- Job: stiffen the side wall of a welded steel robot hull beside a wheel, and carry the wheel's moment to the floor and to the wall's top edge.
- Datum: floor's upper face and wall's outer face. The wall is 1.5 mm thick.
- An axle plate lies inside the wall from 2 to 87.5 mm up; its inner face is 5.5 mm from the datum.
- A lip inside the wall runs from 258.5 to 292 mm up; its inner face is at 3 mm. A deck gasket lies on its top, and inside the lip hangs down to 290.5 mm.
- The axle is 45.5 mm up and 40 mm to one side.
- Load: 97 N m, bending the wall in or out at axle height.
- Beside the front wheels, an equipment tray 177.5 to 179.5 mm up has a slot for this part, 8 mm wide and reaching 32 mm from the datum.
- Coated together with the hull.
- 480 a year.

The moment enters low and fades toward the top, so the rib is a tapered plate standing on edge: 40 mm from the wall's outer face up to 89.5 mm, then narrowing to 14 mm at the top.

Taken alone between floor and lip, it sees 97 × 230 / 275 = 81 N m at the axle. There the section is 34.5 mm deep and 3 mm thick: 81,000 / 595 = 136 MPa, below the 235 MPa yield of S235 even without help from wall or plate.

One laser cut gives the whole shape, and mild steel welds to its neighbours. The back edge steps over the axle plate 2 mm above its top, and over the lip 1 mm below its lower edge, so the rib touches all three faces. It ends at 287 mm, 5 mm below the lip's top and 3.5 mm short of the gasket. At the tray it reaches 28.4 mm from the wall's outer face, which leaves about 3 mm in the slot.

The model, in CadQuery:

```python
"""Wall rib. Takes a wheel's moment from the axle plate to the floor and the lip.

x runs inward from the wall's outer face, y up from the ground, 112.5 mm below the floor's upper face.
"""

import cadquery as cq

SHEET = 1.5
PLATE = 4
LIGHT_SHEET = 2
FOAM_GAP = 3.5
FLOOR_Z = 111
DECK_Z = 410
INNER_FLOOR_Z = FLOOR_Z + SHEET
LIP_Z = 371
LIP_TOP = DECK_Z - LIGHT_SHEET - FOAM_GAP
TYRE_D = 316
AXLE_Z = TYRE_D / 2
RIB_T = 3
RIB_DEEP = 40
RIB_TIP = 14
RIB_KNEE = AXLE_Z + 44


top, on_plate, on_lip = LIP_TOP - 5, SHEET + PLATE, 2 * SHEET
rib = (
    cq.Workplane("XY")
    .polyline([
        (on_plate, INNER_FLOOR_Z),
        (RIB_DEEP, INNER_FLOOR_Z),
        (RIB_DEEP, RIB_KNEE),
        (RIB_TIP, top),
        (on_lip, top),
        (on_lip, LIP_Z - 1),
        (SHEET, LIP_Z - 1),
        (SHEET, RIB_KNEE),
        (on_plate, RIB_KNEE),
    ])
    .close()
    .extrude(RIB_T)
)

result = rib
```
